The joint between a plastic air tub and the steel deck above it must not leak: the air in it has not yet been through the final filters, and stands up to 2 kPa above the room.

The tub's rim has a step for the seal, 5.3 mm wide and 1.4 mm deep, open toward the inside. Seven M3 screws pull the rim hard against the deck. Measured from the fan's centre, the step follows a closed line through (±68, −103), (±127, −85), (±127, −42) and (±64, 60), with corner radii of 20, 8, 20 and 20 mm. The line lies 2.5 mm from the step's inner edge. At (−35, 60) a notch for the fan's leads, 9 mm wide and 8 mm deep, cuts through the rim and the step; sealant fills it once the screws are tight.

The tub comes off when a dealer changes the fan. 4,000 a year.

Light screws and a plastic rim call for a seal that closes with little force, so I use soft foam. Its cells must be closed: squeezed this little, open ones would let the air through. It is cut as one closed ring on a steel-rule die; a strip would leave a joint to leak.

The ring is 5 mm wide, 2.5 to each side of the given line. That covers the step and leaves 0.3 mm at its outer wall, so the step closes over the ring without folding it.

It is 2 mm thick in a 1.4 mm step. The screws squeeze it by 0.6 mm, or 30 %, and then the rim meets the deck, so nobody can crush it by overtightening.

Over the notch the ring has no floor and is not squeezed. There the sealant makes the seal: it must fill the notch round the leads and reach the deck outside the ring, and the dealer must renew it each time the tub comes off.

The part in build123d (millimetres):

```python
"""Tub gasket, not yet squeezed. The fan's centre is at x = 0, y = -70."""

import math
from build123d import *

X, Y, Z = Axis.X, Axis.Y, Axis.Z
CUT = Mode.SUBTRACT


def tan(degrees):
    return math.tan(math.radians(degrees))


def both(points):
    """Points of the right side, followed by their mirror images."""
    return [*points, *((-p[0], *p[1:]) for p in points[::-1] if p[0])]


TUB = both([(68, -173, 20), (127, -155, 8), (127, -112, 20), (64, -10, 20)])


def level(on, at):
    """A sketch plane. Across X it has the coordinates (y, z), across Y (x, z), across Z (x, y)."""
    if isinstance(on, Plane):
        return on.offset(at)
    return Plane.YZ.offset(at) if on is X else Plane.XZ.offset(-at) if on is Y else Plane.XY.offset(at)


def corners_of(points):
    """For each corner of a polygon, counter-clockwise: its place, its radius, the ways in and out, half its turn, and the way inward."""
    places = [Vector(*p[:2]) for p in points]
    if sum(a.cross(b).Z for a, b in zip(places, places[1:] + places[:1])) < 0:
        points, places = points[::-1], places[::-1]
    for k, corner in enumerate(places):
        a, b = (corner - places[k - 1]).normalized(), (places[(k + 1) % len(places)] - corner).normalized()
        yield corner, sum(points[k][2:]), a, b, math.atan2(a.cross(b).Z, a.dot(b)) / 2, Vector(-(a + b).Y, (a + b).X).normalized()


def set_in(points, inset):
    """The corners of a polygon that runs inside this one."""
    return [(*tuple(corner + inward * inset / math.cos(half))[:2], r and max(r - inset * math.copysign(1, half), 0.3)) for corner, r, _, _, half, inward in corners_of(points)]


def sketch(points, inset=0):
    """A polygon of corners (u, v) or (u, v, radius), set in by inset."""
    turns = []
    for corner, r, a, b, half, inward in corners_of(set_in(points, inset)):
        r = math.copysign(r, half)
        turns.append([corner - a * r * math.tan(half), corner + inward * r * (1 / math.cos(half) - 1), corner + b * r * math.tan(half)] if r else [corner])
    edges = []
    for here, following in zip(turns, turns[1:] + turns[:1]):
        if len(here) == 3:
            edges.append(Edge.make_three_point_arc(*here))
        if (following[0] - here[-1]).length > 1e-6:
            edges.append(Edge.make_line(here[-1], following[0]))
    return Face(Wire(edges))


def pad(on, points, start, end, draft=0, inset=0, mode=Mode.ADD):
    """Extrudes a polygon from start to end; it narrows on the way by the draft."""
    first, last = level(on, start), level(on, end)
    if draft:
        return loft([first * sketch(points, inset), last * sketch(points, inset + abs(end - start) * tan(draft))], ruled=True, mode=mode)
    return extrude(first * sketch(points, inset), abs(end - start), dir=last.origin - first.origin, mode=mode)


TUB_GASKET = (2.5, 2)

half, thick = TUB_GASKET
with BuildPart() as part:
    pad(Z, TUB, 0, thick, inset=-half)
    pad(Z, TUB, 0, thick, inset=half, mode=CUT)

result = part.part
```
